The contact plate of a trailer jack swivels and rocks on top of the lifting screw. We need the ring under the plate that keeps the two together. All depths are from the plate's underside, which is weldable steel.

Inside the ring:
- a bearing disc, 43.6 mm across and 14 mm thick, against the plate;
- the screw's end, 41.8 mm in diameter, with a groove 9 mm wide and 36.5 mm at its floor, centred 25 mm down;
- a loose spacer round the screw, 45 mm outside, its top 32 mm down.

The ring turns freely and rocks 3 degrees either way about a point on the axis 38 mm down. The ratchet's top face is 45 mm down.

It does not carry the trailer. Its worst load is someone lifting the 53 kg jack by the plate. The plate must come off with hand tools. 2,000 a year.

I turn the ring from 63.5 mm S355 tube, which saves boring out a solid bar, and weld it to the plate. It is 35 mm high, so its mouth stays 10 mm above the ratchet.

The 44 mm bore locates the disc and leaves 1.1 mm round the screw, which is what 3 degrees of rocking uses. The mouth opens to 47 mm for 5 mm, so that it hangs over the spacer's top and sheds rain without touching.

Four radial M6 holes, 25 mm below the plate, line up with the groove. Socket screws through them reach into the groove, clear of its floor, and stop the plate from lifting off. Four share 520 N easily. Keeping the threads low in the ring also keeps them away from the weld. The lowest 18 mm is turned to 61 mm outside.

CAD program (FreeCAD, mm):

```python
"""Cap boss. Its mouth is at z = 0."""

import FreeCAD as App
import Part
from FreeCAD import Vector

BOSS_TUBE_D, BOSS_D, BOSS_H, BOSS_TURNED, BOSS_EDGE = 63.5, 61, 35, 18, 0.5
BOSS_BORE = 44
BOSS_MOUTH_D = 47
BOSS_MOUTH_H = 5
CAP_SCREWS = 4
CAP_SCREW_D = 6
CAP_SCREW_UP = 10

profile = [
    Vector(BOSS_MOUTH_D / 2 + BOSS_EDGE, 0, 0),
    Vector(BOSS_D / 2 - BOSS_EDGE, 0, 0),
    Vector(BOSS_D / 2, 0, BOSS_EDGE),
    Vector(BOSS_D / 2, 0, BOSS_TURNED),
    Vector(BOSS_TUBE_D / 2, 0, BOSS_TURNED + (BOSS_TUBE_D - BOSS_D) / 2),
    Vector(BOSS_TUBE_D / 2, 0, BOSS_H),
    Vector(BOSS_BORE / 2, 0, BOSS_H),
    Vector(BOSS_BORE / 2, 0, BOSS_MOUTH_H),
    Vector(BOSS_MOUTH_D / 2, 0, BOSS_MOUTH_H),
    Vector(BOSS_MOUTH_D / 2, 0, BOSS_EDGE),
]
boss = Part.Face(Part.makePolygon(profile + profile[:1])).revolve(Vector(0, 0, 0), Vector(0, 0, 1), 360)

cap_screw = Part.makeCylinder(CAP_SCREW_D / 2, BOSS_D, Vector(0, 0, CAP_SCREW_UP), Vector(1, 0, 0))
for i in range(CAP_SCREWS):
    boss = boss.cut(cap_screw.rotated(Vector(0, 0, 0), Vector(0, 0, 1), i * 360 / CAP_SCREWS))

result = boss
Part.show(result)
```
